- In an overload clutch, this part presses twenty balls into their seats. When they lift, it moves 2 mm and trips an M12 inductive switch.
- z = 0 is its end toward the balls' seats. Balls: 8 mm, 113 mm circle, centres at z = 4.85 when seated.
- It slides on a 107 mm barrel and surrounds a 126 mm collar from z = 3.3 to 8.1.
- A flange of 130 mm ends at z = −1; its 126 mm step continues to z = 3. Dirt must stay out here, also after release.
- Four nested disc springs, 145 × 107.5 × 1.6, lie flat from z = 18.6 to 25.0. They must press on their outer edge and may dish 2.9 mm past flat. Peak force 10.4 kN.
- Room: 165 mm diameter.
- Yearly need: 400.

The balls roll on this ring under load while the clutch slips, so the track must be hard. I turn the ring from 20MnCr5 hollow bar, case harden the track to 60 HRC and grind the track and bore. The track is a shallow cove of 4.6 mm radius, which spreads the load of a 4 mm radius ball.

The 107.2 mm bore slides on the barrel. Above it the spring face rises outwards at 1 in 5, so the springs touch only at their outer edge and have 3.7 mm to dish. A 145.6 mm recess leaves 0.3 mm of room round them.

The rim around that recess is 150 mm across and 12 mm wide. It stands 10 mm above the skirt and gives the switch a face to read. The skirt is 130 mm outside and 126.6 mm inside. It overlaps the flange's step by 3 mm, so 1 mm remains after release, any chamfer on the step included. A 3 mm radius joins skirt to rim.

CAD program (CadQuery, mm):

```python
"""Switch ring."""

import cadquery as cq
import math

BREAK, FINE_BREAK = 0.5, 0.3  # chamfers of turned edges
BALL_D, BALL_CIRCLE, STROKE = 8, 113, 2
RUNWAY_DEPTH = 0.15
COVE_R, COVE_H, COVE_ANGLE = 4.6, 0.4, 12  # cove in the switch ring's track, which spreads each ball's load
FLANGE_D = 130
STEP_W = 4
COLLAR_D = 126
BARREL_D = 107  # guides switch ring and springs; its end is the nut's stop
SKIRT_GAP, SKIRT_W, BLEND_R = 1, 13.5, 3
RIM_D, RIM_W, RIM_BREAK = 150, 12, 0.8
SKIRT_BORE, RING_BORE, WEB_W = COLLAR_D + 0.6, BARREL_D + 0.2, 6
RING_L = SKIRT_W + RIM_W
COVE_D = BALL_CIRCLE - (2 * COVE_R - BALL_D) * math.sin(math.radians(COVE_ANGLE))
BALL_H = BALL_D / 2 - STROKE - RUNWAY_DEPTH  # of a seated ball's centre over the flange's face
TRACK = (STEP_W - SKIRT_GAP + BALL_H + COVE_R
         - (COVE_R - BALL_D / 2) * math.cos(math.radians(COVE_ANGLE)))  # its depth in the skirt
SHELF = TRACK - COVE_H
SPRING_D = 145
RECESS_D = SPRING_D + 0.6
DISH = 1 / 5  # slope of the cones on ring and nut: the springs bear on their edges, and can go 3.7 past flat
RECESS_FLOOR = TRACK + WEB_W + DISH * (RECESS_D - RING_BORE) / 2  # in the switch ring
COVE_W = math.sqrt(COVE_R**2 - (COVE_R - COVE_H) ** 2)  # from the cove's top to its edge on the shelf


def half_section(*corners):
    """A turned piece's half section, from corners given as (diameter, z)."""
    return cq.Workplane("XZ").polyline([(d / 2, z) for d, z in corners])


def circles(piece, *corners):
    """The edges of a turned piece at corners given as (diameter, z)."""
    return piece.edges("%CIRCLE").filter(
        lambda edge: any(abs(2 * edge.radius() - d) + abs(edge.Center().z - z) < 1e-3 for d, z in corners)
    )


ring = (
    half_section((SKIRT_BORE, SHELF), (SKIRT_BORE, 0), (FLANGE_D, 0), (FLANGE_D, SKIRT_W), (RIM_D, SKIRT_W),
                 (RIM_D, RING_L), (RECESS_D, RING_L), (RECESS_D, RECESS_FLOOR), (RING_BORE, TRACK + WEB_W),
                 (RING_BORE, TRACK))
    .lineTo(COVE_D / 2, TRACK)
    .tangentArcPoint((COVE_D / 2 + COVE_W, SHELF), relative=False)
    .close()
    .revolve(360, (0, 0), (0, 1))
)
ring = circles(ring, (FLANGE_D, SKIRT_W)).fillet(BLEND_R)
ring = circles(ring, (SKIRT_BORE, SHELF)).fillet(BREAK)
ring = circles(ring, (RIM_D, SKIRT_W), (RIM_D, RING_L)).chamfer(RIM_BREAK)
ring = circles(ring, (FLANGE_D, 0), (RECESS_D, RING_L), (RING_BORE, TRACK)).chamfer(BREAK)
ring = circles(ring, (RING_BORE, TRACK + WEB_W)).chamfer(FINE_BREAK)

result = ring
```
